Two loudspeakers talk to guests from the drum of a restaurant robot. Each needs a cover that guests may kick or poke.

The drum's outside there has a radius of 247.9 mm about a vertical axis. Seen from the middle of the speaker:

- the drum has an opening 80 mm across;
- inside it, slightly below the surface, a plastic collar leaves 72 mm free for the sound;
- outside the opening the drum is smooth and has no screw holes.

Requirements:

- hide the opening and its edge completely;
- let speech through, but keep out fingers and cutlery handles;
- stand out by no more than 2 mm, with no edge that catches a sleeve;
- withstand shoes and wet cloths;
- 200 a year.

A thin steel disc resists a shoe better than plastic of the same thickness, so I use 0.8 mm DC01. It is laser cut flat with all its holes, then rolled to the drum's radius, tumbled to take off the sharp edges, and powder coated against wet cloths.

The disc is 92 mm across. It laps the 80 mm opening by 6 mm all round, and that ring takes adhesive tape, so the drum needs no screws. With tape it stands out about 1 mm.

The holes are 3 mm, too small for a finger or a handle, 5 mm from centre to centre in staggered rows. They stay inside the collar's 72 mm, because holes over the plastic would pass no sound. The 163 holes open about 28 percent of that field, and the solid rim outside it keeps the disc stiff.

The part in CadQuery (millimetres):

```python
"""Speaker grille. The origin lies on the drum's outside at the speaker's middle; y points up and z out of the drum."""

import math
import cadquery as cq

BODY_R = 250
DRUM_FOOT = 30
DRUM_DRAFT = 1
PORT_Z = 152  # height of the speaker's middle above the floor
GRILLE_D, GRILLE_T = 92, 0.8
GRILLE_HOLE, GRILLE_PITCH, GRILLE_FIELD = 3, 5, 72
GLUE = 0.04  # gap to the drum as drawn; the tape is thicker and isn't drawn


def sin(degrees):
    return math.sin(math.radians(degrees))


def tan(degrees):
    return math.tan(math.radians(degrees))


def drum_r(z):
    return BODY_R - (z - DRUM_FOOT) * tan(DRUM_DRAFT)


def drum_curve(z, depth, inner=None):
    """For fittings on the drum: its section, so deep under the outside; a ring if an inner depth is given."""
    section = cq.Workplane("XZ", origin=(0, 0, -drum_r(z))).circle(drum_r(z) - depth)
    if inner is not None:
        section = section.circle(drum_r(z) - inner)
    return section


def grille_holes():
    rows = [((i + j % 2 / 2) * GRILLE_PITCH, j * GRILLE_PITCH * sin(60)) for j in range(-9, 10) for i in range(-9, 10)]
    return [(x, y) for x, y in rows if math.hypot(x, y) <= (GRILLE_FIELD - GRILLE_HOLE) / 2]


disc = (
    cq.Workplane("XY")
    .circle(GRILLE_D / 2)
    .pushPoints(grille_holes())
    .circle(GRILLE_HOLE / 2)
    .extrude(10, both=True)
)
grille = drum_curve(PORT_Z, -GLUE - GRILLE_T, -GLUE).extrude(GRILLE_D, both=True).intersect(disc)

result = grille
```
